A watch's winding stem passes through the case wall, and the joint there has to stay tight to 3 bar while the crown turns and slides. This part lines the hole, carries the crown's O-ring and takes side knocks on the crown.

Measure from the outer face of the case wall, outward positive.
- Case hole: 2.2 mm, plain, through a wall 4.3 mm thick. Nothing may stand out inside.
- Stem: 0.9 mm thread all through this stretch. It is fitted from outside, so its 1 mm shank has to pass through first.
- Crown: its 2.8 mm bore runs from 0.2 to 2.05 mm when pushed in, and moves out by 0.8 mm when pulled. The first 0.12 mm of the bore is a lead-in.
- O-ring: 2 mm bore, 0.5 mm cord.
- Knock: 50 N across the crown, 2.3 mm out, crown pushed in.

Sweat and water reach it. We need 300 a year.

The ring has to stay inside the crown's bore at both ends of its travel, so its place comes first. Pulled out, the bore's plain part starts at 1.12 mm. I put the groove from 1.05 to 1.7 mm, which centres the cord at 1.375 mm and keeps it just past the lead-in. A groove floor of 2.05 mm leaves 0.375 mm for the 0.5 mm cord, a 25% squeeze.

The tube is turned from stainless 316, which resists sweat. Inside the wall it is 2.22 mm across, a press fit, 3.5 mm long, with a reduced end to start it straight. Outside it steps up to 2.7 mm. The step stops it at the case, and the crown runs over it with 0.05 mm of room a side. It ends at 2.0 mm, short of the crown's floor. The 1.1 mm bore clears the stem.

The knock bends the section at the wall: 50 N × 2.3 mm / 1.01 mm³ = 114 MPa, below the steel's yield of about 200.

The part in FreeCAD (millimetres):

```python
"""Tube."""

import FreeCAD as App
import Part
from FreeCAD import Vector

TIGHT = 0.01
CROWN_BORE = 2.8
TUBE_D, TUBE_BORE, TUBE_IN, TUBE_OUT = 2.2, 1.1, 3.5, 2
GROOVE_D = 2.05
GROOVE_AT = 1.05
GROOVE_W = 0.65

r, lip = CROWN_BORE / 2 - 0.05, GROOVE_AT + GROOVE_W

points = [
    Vector(TUBE_BORE / 2, 0, -TUBE_IN),
    Vector(TUBE_D / 2 - 0.05, 0, -TUBE_IN),
    Vector(TUBE_D / 2 + TIGHT, 0, 0.2 - TUBE_IN),
    Vector(TUBE_D / 2 + TIGHT, 0, 0),
    Vector(r, 0, 0),
    Vector(r, 0, GROOVE_AT),
    Vector(GROOVE_D / 2, 0, GROOVE_AT),
    Vector(GROOVE_D / 2, 0, lip),
    Vector(r, 0, lip),
    Vector(r, 0, TUBE_OUT),
    Vector(TUBE_BORE / 2, 0, TUBE_OUT),
]
profile = Part.Face(Part.makePolygon(points + [points[0]]))

result = profile.revolve(Vector(0, 0, 0), Vector(0, 0, 1), 360)
Part.show(result)
```
